Inside a turret tool of the 69.85 mm size, a sliding guide leads the punch and clamps the sheet while the punch is pulled out. From the guide's lower face at rest, its neighbours are a bush of 69.85 mm bore up to 60 mm, with a round key 5 mm across standing 2 mm into the bore at 20 mm; a punch of 51.96 mm with its shoulder at 100 mm and a 30 mm stem above; a lifter spring, 72 mm inside and 86 mm outside, that pushes up at 126 mm; a stack of disc springs, 70 x 30.5 mm, standing at 132 mm; and at the bottom an 8 mm stripper plate with an M56 x 1 thread. The guide drops up to 24 mm at 181 strokes a minute in oil, must not turn, and strips with about 9 kN (an estimate); 400 are needed a year.

This is a sleeve that slides on both its surfaces, so I turn it from 42CrMo4, harden it, grind the outside to 69.81 mm and the bore to 52 mm. The wall between is 8.9 mm.

The bore ends at 100 mm in a shoulder against which the springs draw the punch. A hone would have no room to run out there, so the bore is ground, by a wheel whose edge is dressed to the corner's radius of 0.5 mm. Only a 31 mm hole goes on for the stem, which leaves a broad top for the disc springs. A flange of 86 x 6 mm covers the lifter spring.

The keyway is 5.12 mm wide and 2.2 mm deep, with a radius at its root because the steel is hardened. It is open at the bottom, so the guide slides over the key from above. In a stroke the key runs from 20 to 44 mm along it.

The stripper's thread is 5.5 mm long, with a relief behind it. Even if it took the whole stripping force, it would see only 9 kN / (0.75 x π x 56 x 5.5 mm²) = 12 MPa, as its ridges fill about three quarters of that cylinder. Two grooves round the outside, at 35 and 65 mm, hold oil.

The part in build123d (millimetres):

```python
"""Punch guide C."""

import math
from typing import NamedTuple
from build123d import *

CUT = Mode.SUBTRACT
HERE = Location()


def pair(pitch, middle=0):
    return middle - pitch / 2, middle + pitch / 2


SPIGOT_PLAY = 0.04
LEAD_ANGLE = 20
UNDERCUT = (3.2, 0.7, 0.6)
ROOT_R = 0.5  # the least radius in an inside corner of hardened work
STRIPPER_T = 8
GUIDE_FLANGE_T = 6
STRIPPER_RELIEF = (2.5, 0.3)
TOOL_KEY = (5, 2)
KEY_PLAY = (0.12, 0.2)
KEYWAY_L = 90
GUIDE_GROOVES = (35, 65)


class Station(NamedTuple):
    """A thick-turret size: guide and die diameters to the standard, the punch's body, stem, thread, cut and head, the stripping spring's diameter and bore,
    and the heights of the guide's top and of the punch's shoulder."""
    guide: float
    die: float
    body: float
    stem: int
    thread: int
    cut: float
    head: float
    spring: float
    spring_bore: float
    top: float
    shoulder: float


STATION = {"A": Station(25.4, 25.4, 15.8, 14, 8, 10, 35, 35, 17.5, 117.5, 117.5), "B": Station(47.6, 47.6, 32, 27, 12, 25, 60, 60, 30, 117.5, 117.5),
           "C": Station(69.85, 88.9, 52, 30, 16, 40, 70, 70, 30.5, 132, 100), "D": Station(110, 125.4, 90, 40, 20, 80, 100, 100, 41, 132, 100)}
LIFT_OUT = "AB"  # these punches lift out of the guide with collar, spring and head; the guide's end is their stripper
LIFTER = {"A": (3, 5, 53), "B": (4.5, 3.5, 55.5), "C": (7, 3, 69.5), "D": (9, 2.5, 74.5)}


def sketch_plane(axis, at):
    return {"X": Plane.YZ.offset(at), "Y": Plane.XZ.offset(-at), "Z": Plane.XY.offset(at)}[axis]


def push(face, axis, start, end, mode=Mode.ADD, at=HERE):
    extrude((sketch_plane(axis, start) * face).moved(at), end - start, getattr(Axis, axis).located(at).direction, mode=mode)


def corner(a, b, c):
    """Unit ways into and out of the corner b, and the angle by which the path turns left there."""
    u, v = (Vector(b[:2]) - Vector(a[:2])).normalized(), (Vector(c[:2]) - Vector(b[:2])).normalized()
    return u, v, math.atan2(u.cross(v).Z, u.dot(v))


def outline(points):
    """The face within points (u, v) or (u, v, corner radius)."""
    runs = []
    for a, b, c in zip(points[-1:] + points[:-1], points, points[1:] + points[:1]):
        p, radius = Vector(b[:2]), b[2] if len(b) > 2 else 0
        u, v, turn = corner(a, b, c)
        leg = radius * math.tan(abs(turn) / 2)
        runs.append([p - u * leg, p + (v - u).normalized() * (radius / math.cos(turn / 2) - radius), p + v * leg] if radius else [p])
    arcs = [Edge.make_three_point_arc(*run) for run in runs if len(run) == 3]
    lines = [Edge.make_line(a[-1], b[0]) for a, b in zip(runs, runs[1:] + runs[:1]) if (a[-1] - b[0]).length > 1e-6]
    return Face(Wire(arcs + lines))


def rect(u0, u1, v0, v1, radius=0):
    return [(u0, v0, radius), (u1, v0, radius), (u1, v1, radius), (u0, v1, radius)]


def prism(axis, points, start, end, mode=Mode.ADD, at=HERE):
    """Extrudes an outline along an axis. Its points are (y, z) for X, (x, z) for Y and (x, y) for Z."""
    push(outline(points), axis, start, end, mode, at)


def turn(profile, mode=Mode.ADD, at=HERE):
    """Revolves a closed profile of (diameter, z) about z."""
    revolve((Plane.XZ * outline([(d / 2, *rest) for d, *rest in profile])).moved(at), Axis.Z.located(at), mode=mode)


def steps(start, *lands, bore=0, mode=Mode.ADD, at=HERE):
    """A stepped round along z from start; each land is (diameter, z at its end)."""
    profile = [(bore, start)]
    for d, end in lands:
        profile += [(d, profile[-1][1]), (d, end)]
    turn(profile + [(bore, profile[-1][1])], mode, at)


def lead_in(d, z, length, bore=False, angle=LEAD_ANGLE, at=HERE):
    """A cone at the end z of a shaft or bore of diameter d; it runs out length further along z."""
    rise = 2 * abs(length) * math.tan(math.radians(angle)) * (1 if bore else -1)
    turn([(d + rise, z), (d - rise / 4, z), (d - rise / 4, z + 1.25 * length)], CUT, at)


def undercut(d, z):
    """A groove under z with a ramp and a radius, as hardened work wants it: a grinding relief or an oil groove."""
    width, depth, radius = UNDERCUT
    turn([(d + 0.2, z), (d - 2 * depth, z, radius), (d - 2 * depth, z - width / 2), (d + 0.2, z - width)], CUT)


def rims(part, *places):
    """The circular edges at each (diameter, z)."""
    return [edge for edge in part.edges().filter_by(GeomType.CIRCLE) if any(abs(2 * edge.radius - d) < 0.15 and abs(edge.arc_center.Z - z) < 0.01 for d, z in places)]


def bush_d(size):
    return round(STATION[size].guide) + 14


def stem_way(size):
    """It clears the radius at the stem's root, and leaves a shoulder for the punch."""
    return STATION[size].stem + max(2 * shoulder_r(size), 0.2)


def shoulder_r(size):
    """The radii where the punch's shoulder meets its guide or collar; that of A is too narrow for them."""
    return 0 if size == "A" else ROOT_R


def lifter_d(size):
    return STATION[size].guide + 2 + 2 * LIFTER[size][0]


def guide_flange_d(size):
    return max(bush_d(size) - 2, round(lifter_d(size)))


def stripper_d(size):
    return STATION[size].body + 4


def punch_guide_blank(size):
    s, flange_d, (relief_w, relief_depth) = STATION[size], guide_flange_d(size), STRIPPER_RELIEF
    d, flange = s.guide - SPIGOT_PLAY, s.top - GUIDE_FLANGE_T
    with BuildPart() as part:
        steps(0, (d, flange), (flange_d, s.top))
        if size in LIFT_OUT:
            turn([(0, 0), (s.cut + 1, 0), (s.cut + 1, STRIPPER_T), (s.body, STRIPPER_T, shoulder_r(size)), (s.body, s.top), (0, s.top)], CUT)
        else:
            turn([(0, 0), (s.body, 0), (s.body, s.shoulder, ROOT_R), (stem_way(size), s.shoulder), (stem_way(size), s.top), (0, s.top)], CUT)
            steps(0, (stripper_d(size), STRIPPER_T - relief_w), (stripper_d(size) + 2 * relief_depth, STRIPPER_T), mode=CUT)
        for z in (*GUIDE_GROOVES, flange):
            undercut(d, z)
        lead_in(d, 0, 1.5)
        chamfer(rims(part, (flange_d, s.top)), 0.5)
    return part.part


size = "C"

w, depth = (side + play for side, play in zip(TOOL_KEY, KEY_PLAY))
with BuildPart() as part:
    add(punch_guide_blank(size))
    with BuildPart(mode=CUT) as keyway:
        prism("X", rect(*pair(w), *pair(2 * KEYWAY_L), w / 2), STATION[size].guide / 2 - depth, STATION[size].guide)
        fillet(keyway.edges().group_by(Axis.X)[0], ROOT_R)

result = part.part
```
